The foot stands on this piece, on top of a leg brace's sole.

The datum is the point under the ankle hinge, beside the foot; x points outward, y backward.
- The sole's top is level, 17 mm above the floor. Its outline is an R40 heel centred at (-52, 35) and an R48 ball 182 mm further forward, joined by tangents and turned out by 4°. Its top edge is rounded by 3 mm. It is stiff up to 140 mm ahead of the heel's centre; the toe beyond is firm foam, which bends at push-off.
- A steel strip 44 mm wide, centred on y = 0, rises out of the sole's outer side. At the sole's top its inner face is at x = -15.
- Screws that hold the strip lie beneath the ankle, just below the surface, and have to be reached in service.
- The foot may stand at most 25 mm above the floor.
- Load: 800 N on one foot, with sweat.
- 20 left and 20 right a year.

Of the 25 mm allowed, the sole takes 17, so 8 mm remain. I use 3 mm of closed-cell foam, which doesn't soak up sweat: the sole's stiff part and its firm toe already carry the 800 N to the floor, and the insole only has to take the hardness off them and bend with the toe. It is cut from sheet.

Its outline follows the sole's, 3 mm further in. It thus ends where the sole's rounded edge begins and lies flat all round, with no lip to curl up.

On the outer side a notch 46 mm long leaves 1 mm at each end of the steel strip. It reaches in to x = -17, 2 mm clear of the strip's face, so the foam doesn't ride up on it. Its corners have R2 against tearing.

There are no holes over the screws, which would be felt underfoot; the heel part is lifted to reach them. So only the front is glued down, and peelable tape holds the heel part. Turned over, the same piece fits the other foot.

The model, in CadQuery:

```python
"""Insole, as it lies in the left brace. Z = 0 is the middle of its thickness, 18.5 mm above the floor."""

import math
import cadquery as cq

LEFT = 1
ANKLE_X = 159
EYE_R = 22
ANKLE_BORE = 8
ANKLE_SLEEVE = dict(d=11.96, bore=ANKLE_BORE, length=14)  # in the ankle hinge; the steel strip lies against its inner end
BRACKET_W = 2 * EYE_R
BRACKET_BEND_R = 10
BRACKET_Z = ANKLE_SLEEVE["length"] / 2
LEG_X = 107
SOLE_L, HEEL_R, BALL_R, TOE_OUT = 270, 40, 48, 4
HEEL_AT = (LEG_X - ANKLE_X, 35)  # the heel is centred under the leg, and three quarters of the foot lie ahead of the ankle
INSOLE_T = 3
PLATE_EDGE_R = 3


def footbed(side):
    """At the heel's centre, with Y along the sole."""
    return cq.Workplane("XY", origin=(side * HEEL_AT[0], HEEL_AT[1], 0)).transformed(rotate=(0, 0, side * TOE_OUT))


def polar(r, angle, about=(0, 0)):
    return (about[0] + r * math.cos(math.radians(angle)), about[1] + r * math.sin(math.radians(angle)))


def sole_outline(plane, inset=0):
    """About the heel's centre."""
    heel_r, ball_r = HEEL_R - inset, BALL_R - inset
    ball = (0, HEEL_R + BALL_R - SOLE_L)
    slant = math.degrees(math.asin((heel_r - ball_r) / ball[1]))  # of the radii to where the straight sides touch
    return (
        plane.moveTo(*polar(heel_r, slant))
        .threePointArc((0, heel_r), polar(heel_r, 180 - slant))
        .lineTo(*polar(ball_r, 180 - slant, ball))
        .threePointArc((0, ball[1] - ball_r), polar(ball_r, slant, ball))
        .close()
    )


bracket_gap = (
    cq.Workplane("XY")
    .box(BRACKET_W, BRACKET_W + 2, 2 * INSOLE_T, centered=(False, True, True))
    .edges("|Z")
    .fillet(2)
    .translate((-BRACKET_Z - BRACKET_BEND_R, 0, 0))
)

insole = sole_outline(footbed(LEFT), PLATE_EDGE_R).extrude(INSOLE_T / 2, both=True).cut(bracket_gap)

result = insole
```
